- Purpose: give a hand-clamped lap hinge steady friction and keep its two anodised aluminium faces from rubbing on each other.
- Both faces are 25 mm across and may stand up to 1 mm apart.
- A 9 mm pivot passes through the middle, which is the datum.
- Two 4 mm stop pins cross the gap, both 8.5 mm from the centre. Taking the first pin as 0°, the second sweeps from 90° to 190° as the hinge folds. The stops are in the hinge halves, and this part must not take their load: each face has an arc slot, 4.2 mm wide, whose ends stop the other half's pin.
- Clamping force up to 2.5 kN, wet, moved by hand a few times a day.
- 200 a year.

This is a flat washer with odd holes, so it is laser-cut from 0.5 mm phosphor bronze sheet. Bronze slides on anodised aluminium without seizing and does not rust.

It is 24 mm across, just inside the hinge faces. The centre hole is 9.3 mm, so the pivot locates it freely.

A 4.3 mm hole fits over the first pin. That keys the disc to one half, and all slip happens on the other side of it. The second pin runs in an arc slot from 90° to 190°, 4.6 mm wide. The slot clears the pin by 0.3 mm all round, including at both ends, so the stops in the hinge halves act first.

Outside the slot 1.2 mm of metal remains, which keeps the disc in one piece. The disc's own face is about 285 mm². On the slipping side up to 62 mm² of that lies over the stop slot in the hinge face, so about 220 mm² is left to carry the clamp, and 2.5 kN presses with 11 MPa.

CAD program (CadQuery, mm):

```python
"""Friction disc."""

import math
import cadquery as cq

LASER_PLAY = 0.3  # a laser-cut hole is so much wider than its shaft, and a slot so much on each side
FOLD_RANGE = (-10, 90)  # between the two halves, from flat
HINGE_BORE = 9
HINGE_PIN = 4
HINGE_PIN_R = 8.5
DISC_T, DISC_D = 0.5, 24


def sin(degrees):
    return math.sin(math.radians(degrees))


def cos(degrees):
    return math.cos(math.radians(degrees))


def polar(centre, radius, degrees):
    return centre[0] + radius * cos(degrees), centre[1] + radius * sin(degrees)


HINGE_SLOT = tuple(180 + fold for fold in FOLD_RANGE)


def arc_slot(centre, radius, start, end, width):
    middle = (start + end) / 2
    inner, outer = radius - width / 2, radius + width / 2
    start_tip = polar(polar(centre, radius, start), width / 2, start - 90)
    end_tip = polar(polar(centre, radius, end), width / 2, end + 90)
    return (
        cq.Workplane("XY")
        .moveTo(*polar(centre, outer, start))
        .threePointArc(polar(centre, outer, middle), polar(centre, outer, end))
        .threePointArc(end_tip, polar(centre, inner, end))
        .threePointArc(polar(centre, inner, middle), polar(centre, inner, start))
        .threePointArc(start_tip, polar(centre, outer, start))
        .close()
    )


disc = (
    cq.Workplane("XY")
    .circle(DISC_D / 2)
    .circle(HINGE_BORE / 2 + 0.15)
    .moveTo(HINGE_PIN_R, 0)
    .circle((HINGE_PIN + LASER_PLAY) / 2)
    .extrude(DISC_T)
)
slot = arc_slot((0, 0), HINGE_PIN_R, *[360 - angle for angle in reversed(HINGE_SLOT)], HINGE_PIN + 2 * LASER_PLAY)

result = disc.cut(slot.extrude(DISC_T))
```
